Wanted: the walls of an electrical cabinet that rides on a welding portal, 12 a year.

Floor and roof are 3 mm sheets, 600 mm wide and 420 mm deep, with 1194 mm between them. The door, 556 mm wide and 1135 mm high, closes one wide side on a 12 mm foam seal whose outer edge is 2 mm inside the door's. Hinges are welded on at one side. At the other, two clamps stand 286 mm from the middle, 215 and 950 mm above the floor's underside. At the foot and the top of the door frame, a 3 mm strip, 524 mm long and 82 mm high, is welded in flush between the uprights.

Seven units, 31 kg in all, hang on the wall opposite, each by one M5 fixing above and one below. The widest is 460 mm and goes in through the door. An earth point is needed on the same wall. Dust must stay out, and the outside of that wall must stay smooth.

One sheet can make the back, both sides and the uprights of the door frame, which leaves no upright seam to seal but the ends of the two strips, 82 mm high; these are welded all along. I cut it from 3 mm DC01 and fold it four times with a 3 mm inside radius. The height is 1194 mm, and floor and roof are welded to its ends.

The last two folds are lips, 38 mm wide. They leave an opening of 600 − 2 × 38 = 524 mm, so the 460 mm unit passes. The seal lies between 264 and 276 mm from the middle. The lip starts at 262 mm and is flat up to its bend, so the seal's whole width bears on it. At the top and bottom the seal bears on the strips. The clamps' places, at 286 mm, are still on the flat.

All fixings are studs pressed into 5 mm holes: fourteen for the units, one for earth and two for the clamps. One person can then hang a unit from inside. The shell is powder-coated after welding. All studs are masked for this, and inside, a spot 15 mm wide round the earth stud stays bare, so that the earth lug touches steel.

CAD program (build123d, mm):

```python
"""Cabinet shell. Back, sides and two lips for the door, which looks to -y."""

import math
from types import SimpleNamespace as Sizes
from build123d import *

CLEAR = {3: 3.4, 4: 4.5, 5: 5.5, 6: 6.6, 8: 9, 10: 11, 12: 13.5, 16: 17.5, 20: 22}  # ISO 273 medium
SHEET, BEND_R = 3, 3  # all enclosures and guards


def row(pitch, count):
    return [pitch * (k - (count - 1) / 2) for k in range(count)]


def grid(xs, ys):
    return [(x, y) for x in xs for y in ys]


def corners(across, along):
    return grid(row(across, 2), row(along, 2))


INNER_X = 3250
CABLE_WAY = 150
BOARD_HOLES = corners(100, 140)
BOARD_Z = 180
LIP, DOOR_BOLT = 38, 24
HINGED, SCREWED, PLAIN = Sizes(inset=22, gap=4, gasket=6, band=12, lap=35), Sizes(inset=10, gap=2.5, gasket=3, band=22, lap=25), Sizes(inset=10, gap=0, gasket=0, band=0)
HINGE = Sizes(d=14, h=50, pin=7, pin_l=20, out=8, opens=120)  # the doors lift off their hinges
CABINET = Sizes(w=600, d=420, h=1200, at=(4480, 460), door=(15, 1150), bolts=corners(500, 370), way=120, fit=HINGED, fascia=False)
MAIN = Sizes(**{**vars(CABINET), "fascia": True})  # a second cabinet, with a cover on its back wall; it is not built here
FASCIA_BOLTS = corners(530, 1110)
FASCIA_WAY = (60, 500)
DUCT = Sizes(w=560, d=440, h=1790, at=(-INNER_X, 660), door=(15, 1730), bolts=corners(340, 300), way=CABLE_WAY, fit=HINGED)
RACK = Sizes(w=600, d=400, h=1270, at=(4120, 35), door=(830, 1255), bolts=corners(550, 240), way=0, fit=PLAIN)
JUNCTION = Sizes(w=200, d=130, h=290, at=(95, -50), door=(8, 282), bolts=corners(110, 50), way=0, fit=SCREWED)
GLAND = 60
GLAND_Z = 55
TERMINALS_Z = 68
TERMINAL_BOLTS = grid([0], row(86, 2))
HOOD_BOLTS = grid(row(300, 2), [-30])
ARM_AMPLIFIER, AXIS_AMPLIFIER = Sizes(w=460, h=260, d=240, at=[(0, 950)]), Sizes(w=90, h=230, d=200, at=[(-180, 600), (-70, 600)])
COMPUTER, SUPPLY = Sizes(w=200, h=230, d=150, at=[(120, 600)]), Sizes(w=110, h=130, d=130, at=[(-160, 300)])
CONTACTOR, BREAKERS = Sizes(w=180, h=130, d=120, at=[(100, 300)]), Sizes(w=90, h=130, d=90, at=[(-47, 300)])
WALL_EARTH = (-40, 150)
JUNCTION_EARTH = (50, 88)


def level(z):
    return Plane.XY.offset(z)


def discs(d, points=((0, 0),), on=Plane.XY):
    with BuildSketch(on) as sketch:
        with Locations(*points):
            Circle(d / 2)
    return sketch.sketch


def slots(length, width, points=((0, 0),), on=Plane.XY, angle=0):
    with BuildSketch(on) as sketch:
        with Locations(*points):
            SlotOverall(length, width, rotation=angle)
    return sketch.sketch


def raise_by(sketch, on, height, mode=Mode.ADD, taper=0):
    extrude(sketch, amount=abs(height), dir=on.z_dir * math.copysign(1, height), mode=mode, taper=taper)


def pad(sketch, height, on=Plane.XY, taper=0):
    raise_by(sketch, on, height, taper=taper)


def pocket(sketch, depth, on=Plane.XY):
    raise_by(sketch, on, -depth, Mode.SUBTRACT)


def pierce(sketch, reach=60):
    extrude(sketch, amount=reach, both=True, mode=Mode.SUBTRACT)


def holes(d, points=((0, 0),), on=Plane.XY, depth=None):
    """Holes into a face, or through the plate that lies on it."""
    pocket(discs(d, points, on), depth, on) if depth else pierce(discs(d, points, on))


def folded(path, on=Plane.XY, t=SHEET, radius=BEND_R):
    """The section of a bent sheet, from the corners of its middle line."""
    with BuildSketch(on) as sketch:
        with BuildLine():
            FilletPolyline(*path, radius=radius + t / 2)
        trace(line_width=t)
    return sketch.sketch


def moved(points, by):
    return [(x + by[0], y + by[1]) for x, y in points]


def along_y(ys, x=0):
    return [(x, y) for y in ys]


def door_size(box):
    return box.w - 2 * box.fit.inset, box.door[1] - box.door[0]


def door_bolts(box):
    """From the door's middle: the four studs that hold it, or the two beside it for its clamps."""
    width, height = door_size(box)
    return grid([width / 2 + HINGE.out], row(height - 400, 2)) if box.fit is HINGED else corners(box.w - 2 * DOOR_BOLT, height - 60)


def back_wall(box):
    """The inside of the back wall, seen through the door."""
    return Plane.XZ.offset(SHEET - box.d / 2)


def side_wall(box):
    """The outside of the wall that looks to +x."""
    return Plane.YZ.offset(box.w / 2)


def unit_bolts(unit):
    return along_y(row(unit.h + 24, 2))


box = CABINET

x, y = (box.w - SHEET) / 2, (box.d - SHEET) / 2
lip, back = box.w / 2 - LIP, back_wall(box)
with BuildPart() as part:
    pad(folded([(-lip, -y), (-x, -y), (-x, y), (x, y), (x, -y), (lip, -y)], level(SHEET)), box.h - 2 * SHEET)
    holes(5, moved(door_bolts(box), (0, sum(box.door) / 2)), Plane.XZ.offset(box.d / 2), SHEET)  # 5 mm holes take pressed-in studs
    if box in (CABINET, MAIN):
        for unit in (ARM_AMPLIFIER, AXIS_AMPLIFIER, COMPUTER, SUPPLY, CONTACTOR, BREAKERS):
            holes(5, [p for at in unit.at for p in moved(unit_bolts(unit), at)], back, SHEET)
        holes(5, [WALL_EARTH], back, SHEET)
    if box is MAIN:
        holes(5, moved(FASCIA_BOLTS, (0, box.h / 2)), back, SHEET)
        holes(16, [(-FASCIA_WAY[0], box.h / 2 + FASCIA_WAY[1])], back, SHEET)
    if box is JUNCTION:
        holes(5, [JUNCTION_EARTH], back, SHEET)
        holes(5, moved(TERMINAL_BOLTS, (0, TERMINALS_Z)), side_wall(box), SHEET)
        holes(3, moved(BOARD_HOLES, (0, BOARD_Z)), back, SHEET)
        holes(GLAND, [(0, GLAND_Z)], back, SHEET)
        pierce(discs(GLAND, [(0, GLAND_Z)], Plane.YZ.offset(-box.w / 2)), 2 * SHEET)
    if box is RACK:  # these let out the power source's air
        pierce(slots(420, 16, along_y([400 + z for z in row(36, 17)]), back), 2 * SHEET)
    if box is DUCT:
        pierce(discs(CLEAR[5], moved(HOOD_BOLTS, (0, box.h)), Plane.YZ), box.w)

result = part.part
```
